On a seabed lander a horizontal bar hangs from two latches. When one opens, that end of the bar drops and so frees the ballast. Each end needs a guide that keeps the bar from swinging away but never holds it up; two a year.

Heights are from the top of the frame's middle tier, which lies straight below. The bar is 15 mm thick and 90 high. It hangs with its underside at 395, can rise 6 mm, and must fall 360 and stop there. It is laid in from above, and may tilt 9° along its length. Two titanium grade 2 beams run past on either side, 320 mm apart face to face, between heights 240 and 320. If the ballast sticks, the fallen end rests with about 1.3 kN. Sea water, no maintenance below.

The guide must be loose, deep and open at the top, and a flat plate with a slot does all three. I laser-cut it from 12 mm titanium grade 2, so it can be welded between the two beams.

The slot is 19 mm wide, 2 mm clear on each side of the bar. Its floor is at height 35, exactly 360 below the hanging bar, and is the stop. The prongs reach 510, above the bar's top edge even when it is lifted. Their mouths open out by 6 mm a side so the bar drops in easily.

Under the slot 25 mm of plate remains. At 1.3 kN across 19 mm that sees about 5 MPa. The lower edge stays 10 mm above the tier. Two arms, 60 mm high, fill the 320 mm between the beams and leave 10 mm of beam above and below for the weld.

The part in CadQuery (millimetres):

```python
"""Bar fork, drawn lying flat: y is the height, and the top of the middle tier is at y = 2180 (TOP_Z), not at 0."""

import cadquery as cq

LUG = 12
MAIN = 80
TOP_Z = 2180
CAGE_Z = 2500
UNDER_CAGE = CAGE_Z - MAIN
GAP_FLOAT_Y = 200
BAR_Z = 2575
BAR_THICK = 15
BAR_DROP = 360
FORK = 130
FORK_TOP = 2690
FORK_PLAY = 2


half, slot, arm, floor = FORK / 2, BAR_THICK / 2 + FORK_PLAY, GAP_FLOAT_Y - MAIN / 2, BAR_Z - BAR_DROP
right = [(slot, floor), (slot, FORK_TOP - 6), (slot + 6, FORK_TOP), (26, FORK_TOP), (half, FORK_TOP - 70), (half, CAGE_Z - 10), (arm, CAGE_Z - 10), (arm, UNDER_CAGE + 10), (half, UNDER_CAGE + 10), (half, TOP_Z + 10)]

result = cq.Workplane("XY").polyline([*right, *((-x, y) for x, y in right[::-1])]).close().extrude(LUG)
```
